A robot's column rests on the flange of a ball nut, and leans slightly when the arm reaches out. Its foot then moves sideways by up to 1.5 mm, and that must not bend the ball screw. Design the layer between flange and column that lets it slide.

The flange is 80 mm across, with a nut body of 50 mm rising through the middle. Six shoulder screws with 6 mm shanks pass through on a 65 mm circle, at 45, 90, 135, 225, 270 and 315° about the screw's axis. They are fixed to the column, and move in 9 mm holes in the flange. They leave 3 mm between flange and column. The load is 2.4 kN at rest and 4 kN at most; the joint is greased at assembly. We build 150 lifts a year with one each.

Steel on steel under a standing load would stick and fret, so the layer is acetal, which slides easily on a greased flange. It is cut from 2.5 mm sheet, and leaves 0.5 mm of play under the screws, so they never clamp it.

It should stay with the column and slide on the flange. Its six holes are therefore 6.4 mm, close round the 6 mm shanks, while the bore is 53 mm and lets the nut's body move its 1.5 mm each way. The outside matches the flange at 80 mm.

After the holes in washer and flange are taken off, about 2,440 mm² carry the load: 4,000 / 2,440 = 1.6 MPa, which is little for acetal.

The model, in build123d:

```python
"""Slip washer. The column rests on the nut through it, and can lean under the arm's moment without bending the ball screw."""

import math
from functools import cache
from build123d import *

NUT_D = 50
NUT_FLANGE = 80
NUT_PCD = 65
SLIP_WASHER_T, SLIP_WASHER_HOLE = 2.5, 6.4  # the greased washer on which the nut floats
SHOULDER_SHANK = (6, 15)
CLEAR = {3: 3.4, 4: 4.5, 5: 5.5, 6: 6.6, 8: 9, 10: 11, 12: 13.5, 14: 15.5, 20: 22}
POINT = 0.3  # a drill's point, in diameters
Z = Vector(0, 0, 1)


def polar(r, angle, z=0):
    return Vector(r * math.cos(math.radians(angle)), r * math.sin(math.radians(angle)), z)


def chamfered(points):
    """A closed outline of (u, v) or (u, v, chamfer) as plain corners."""
    corners = []
    for before, here, after in zip(points[-1:] + points[:-1], points, points[1:] + points[:1]):
        if not any(here[2:]):
            corners.append(tuple(here[:2]))
            continue
        for other in (before, after):
            share = here[2] / math.dist(here[:2], other[:2])
            corners.append(tuple(a + (b - a) * share for a, b in zip(here[:2], other[:2])))
    return corners


def section(points, plane=Plane.XZ):
    """The face inside an outline; on the default plane, a half section (r, z) to revolve about Z."""
    return Face(Wire.make_polygon([plane.from_local_coords(p) for p in chamfered(points)]))


@cache
def cutter(d, depth, through, tap, thread, sink, well):
    end, lead = depth + 0.8 * through, -0.8
    if sink:
        side = [(sink / 2 - lead, lead), (d / 2, (sink - d) / 2), (d / 2, end)]
    elif well:
        side = [(well[0] / 2, lead), (well[0] / 2, well[1]), (d / 2, well[1]), (d / 2, end)]
    elif tap:
        side = [(tap / 2, lead), (tap / 2, end)] if through else [(tap / 2, lead), (tap / 2, thread), (d / 2, thread), (d / 2, end)]
    else:
        side = [(d / 2, lead), (d / 2, end)]
    return Solid.revolve(section([(0, lead), *side, (0, end + (0 if through else POINT * d))]), 360, Axis.Z)


def drill(holes):
    """Cuts the holes into the part being built."""
    add([cutter(*h[2:9]).moved(Plane(h.at, z_dir=h.along).location) for h in holes], mode=Mode.SUBTRACT)


def disc(d, at=(0, 0), plane=Plane.XY):
    return Face(Wire.make_circle(d / 2, Plane(plane.from_local_coords(at), plane.x_dir, plane.z_dir)))


def pierced(outline, *windows):
    with BuildSketch() as shape:
        add(outline)
        add(list(windows), mode=Mode.SUBTRACT)
    return shape.face()


NUT_SCREWS = [polar(NUT_PCD / 2, a) for a in (45, 90, 135, 225, 270, 315)]
NUT_FLOAT = (CLEAR[8] - SHOULDER_SHANK[0]) / 2


def slip_washer_outline():
    return pierced(disc(NUT_FLANGE), disc(NUT_D + 2 * NUT_FLOAT), *(disc(SLIP_WASHER_HOLE, p) for p in NUT_SCREWS))


outline = slip_washer_outline()
thickness = SLIP_WASHER_T
holes = ()

with BuildPart() as piece:
    extrude(outline, thickness, dir=Z)
    if holes:
        drill(holes)

result = piece.part
```
